Round the winding of a valve solenoid goes a shell that leads the flux from a yoke washer at the valve's end face to a 23 mm steel core tube at the coil's outer end. From that face, the washer, 42 mm across, fills the first 4 mm and must touch the valve itself; the winding is 39.4 mm across, and a nut presses on the coil's outer end at 50 mm with about 900 N. Two sleeved wire ends already stand up from the winding when the shell goes on, 8.2 mm either side of centre and 15.5 mm from the face, under live blades 6.3 mm wide along the axis and centred 9 mm from the middle, and an earth blade needs a metal seat midway between them, 6.5 mm from the face. A flat pad lies 23 mm below the axis, workshop air reaches 50 °C, and 4,000 shells are needed a year.

A cup of low-carbon steel closes the magnetic circuit in one piece. It is drawn in stages from 1.5 mm DC01 sheet, pierced, trimmed and zinc plated bright.

The outside is 45 mm, which clears the pad by 0.5 mm. The inside is 42 mm, so it fits the washer and leaves 1.3 mm round the winding. The closed end has a 23.2 mm hole, 0.1 mm a side from the core tube, because a wider air gap there would cost pull. Its outer corner has a 3 mm radius for drawing.

The rim ends 0.4 mm short of the valve's face, so the washer makes the contact.

Two slots, 5 mm wide and 19.6 mm long, are open at the rim. The can therefore slides over the standing wire ends, which closed holes wouldn't allow. They take about 11 mm of a 137 mm circumference, so most of the flux path remains. Between them stands a 13 mm strip, to which the earth blade is soldered.

The part in build123d (millimetres):

```python
"""Coil can: z runs outward along its axis from the valve's end face, y is up."""

from build123d import *

ON_END = (Align.CENTER, Align.CENTER, Align.MIN)
CUT = Mode.SUBTRACT
CAN_D, CAN_L, CAN_T, CAN_R, CAN_GAP, COIL_BORE = 45, 50, 1.5, 3, 0.4, 23.2
SLOT = (5, 20)
BLADE_R = 9


def rod(d, start, end, mode=Mode.ADD):
    """A cylinder along z."""
    with Locations((0, 0, start)):
        Cylinder(d / 2, end - start, align=ON_END, mode=mode)


with BuildPart() as part:
    rod(CAN_D, CAN_GAP, CAN_L)
    fillet(part.edges().group_by(Axis.Z)[-1], CAN_R)
    offset(amount=-CAN_T, openings=part.faces().sort_by(Axis.Z)[0])
    rod(COIL_BORE, 0, CAN_L, CUT)
    with Locations((-BLADE_R, 0, 0), (BLADE_R, 0, 0)):  # the winding's leads come up here
        Box(SLOT[0], CAN_D, SLOT[1], align=(Align.CENTER, Align.MIN, Align.MIN), mode=CUT)

result = part.part
```
